- Side plate of a folding table's leg head. One sits on each side of a vertical tube and carries the hinges of two legs.
- Datum: midway between the hinges, on the tube's centre line.
- Tube: 28.6 mm square, from 56 mm below the datum to 94 mm above.
- Hinges: M8 bolts 30 mm either side, level with the datum. The legs are 28.6 mm wide and 20.6 mm deep and lean out 27 degrees when spread. A washer 0.8 mm thick and 16 mm across lies between leg and plate; all faces but the washer's are coated.
- A 6.35 mm locking pin passes through plate and tube 59.3 mm above the datum. Its cross bar hangs 68 mm from the hole, in front of or behind the head, and must rest on the plate, not on the leg.
- Load: up to 2.35 kN outward at each hinge; 870 N down on the pin, shared with the tube and the opposite plate.
- Workshop and outdoor use; 80,000 a year.

Leg and tube are equally wide, so a flat plate lying on the tube would leave no room for the washers. I press a pad 12 mm across and 1 mm high towards the tube, 20 mm above the datum. It makes the gap without a joggle, and a 7 mm hole through it takes a plug weld.

The plate is 1.9 mm S235, blanked in a die. At a hinge, 2,350/(8 × 1.9) = 155 MPa of bearing, under the 235 MPa yield. The hinge holes are 8.5 mm.

The outline is a triangle whose sides run parallel to the spread legs, 13 mm outside the hinge centres. A leg's face is 10.3 mm out, so the edge stands 2.7 mm proud and the pin's bar rests on it. That also leaves 8.75 mm of metal beside each hinge hole. The pin hole is 7 mm. The corners are rounded, 11 mm at the top and 8 mm at the foot.

The part in build123d (millimetres):

```python
"""Cheek. Origin midway between the hinges, on the flat face towards the tube, 15.3 mm from the tube's centre line; y points up and z away from the tube. The sides run parallel to the spread legs."""

from math import cos, radians, tan
from build123d import *

INCH = 25.4
GAUGE_14 = 1.9
LUG_HOLE = 8.5
HANGING = (Align.CENTER, Align.CENTER, Align.MAX)
PIN_Z = 587
PIN_HOLE = 7
HINGE_Y, HINGE_Z, SPLAY = 30, 528, 27
COS = cos(radians(SPLAY))
TAN = tan(radians(SPLAY))
CHEEK_T, CHEEK_EDGE, CHEEK_DROP, CHEEK_APEX_R, CHEEK_FOOT_R, CHEEK_PLUG_UP = GAUGE_14, 13, 15, 11, 8, 20
CHEEK_PAD_D, CHEEK_PAD_H = 12, 1  # a pad at the plug weld makes room for the hinge washers and the powder coat
PIN_D = INCH / 4
PIN_SAG = (PIN_HOLE - PIN_D) / 2  # the loaded pin lies on the bottom of its hole, with its axis this far below the hole's centre

half = HINGE_Y + CHEEK_EDGE / COS
with BuildPart() as cheek:
    with BuildSketch() as face:
        Polygon((-half - CHEEK_DROP * TAN, -CHEEK_DROP), (half + CHEEK_DROP * TAN, -CHEEK_DROP), (0, half / TAN), align=None)
        fillet(face.vertices().group_by(Axis.Y)[-1], CHEEK_APEX_R)
        fillet(face.vertices().group_by(Axis.Y)[0], CHEEK_FOOT_R)
        with GridLocations(2 * HINGE_Y, 0, 2, 1):
            Circle(LUG_HOLE / 2, mode=Mode.SUBTRACT)
    extrude(amount=CHEEK_T)
    for z, mode in ((0, Mode.ADD), (CHEEK_T, Mode.SUBTRACT)):
        with Locations((0, CHEEK_PLUG_UP, z)):
            Cone(CHEEK_PAD_D / 2, CHEEK_PAD_D / 2 + CHEEK_PAD_H, CHEEK_PAD_H, align=HANGING, mode=mode)
    with Locations((0, PIN_Z + PIN_SAG - HINGE_Z), (0, CHEEK_PLUG_UP)):
        Hole(PIN_HOLE / 2)

result = cheek.part
```
